Chips must not fall into the drive of a gripper through the 17 mm wide opening in the middle of its finger side. Close that opening; it has to come off for service.

Heights count inward from the gripper's outer face. A recess with its floor at 2 mm runs across the housing, 35.4 mm long in the jaws' direction. The outer face is 38 mm wide between two bevels. Four M3 threads lie at ±12 mm along the jaws and ±13 mm across, for countersunk screws with 6 mm heads. The moving jaws pass at 2.3 mm. Outside, nothing may stand proud, because workpieces and fingers come close. The only loads are chips, coolant and the odd knock. 1,000 a year.

The room is exactly 2 mm deep, so a flat piece of 2 mm sheet fills it flush and leaves 0.3 mm to the jaws. DC01 steel stands knocks better than a thin plastic lid and costs little. A laser cuts the outline; at 1,000 a year a stamping tool has little to repay it. Blackening gives some protection against rust.

It measures 35 x 38 mm: 0.2 mm free at each end of the recess, and as wide as the outer face between the bevels. The corners have a 1 mm radius.

Holes of 3.6 mm clear the M3 screws. Their countersinks are 6.4 mm wide and 1.4 mm deep, which sinks the heads and leaves 0.6 mm of straight wall below them.

CAD program (CadQuery, mm):

```python
"""Jaw plate, drawn with its outer face up: z = 0 lies on the recess's floor, z = 2 is the gripper's outer face."""

import cadquery as cq


def corners(x, y):
    return [(x, y), (-x, y), (-x, -y), (x, -y)]


PLATE_L = 35
PLATE_W = 38
PLATE_T = 2
PLATE_R = 1
PLATE_SCREWS, PLATE_HOLE_D = corners(12, 13), 3.6
PLATE_HEAD_D = 6
PLATE_HEAD_RIM = 0.2
PLATE_CSK_D = PLATE_HEAD_D + 2 * PLATE_HEAD_RIM

result = (
    cq.Workplane("XY")
    .box(PLATE_L, PLATE_W, PLATE_T, centered=(True, True, False))
    .edges("|Z")
    .fillet(PLATE_R)
    .faces(">Z")
    .workplane(origin=(0, 0, PLATE_T))
    .pushPoints(PLATE_SCREWS)
    .cskHole(PLATE_HOLE_D, PLATE_CSK_D, 90)
)
```
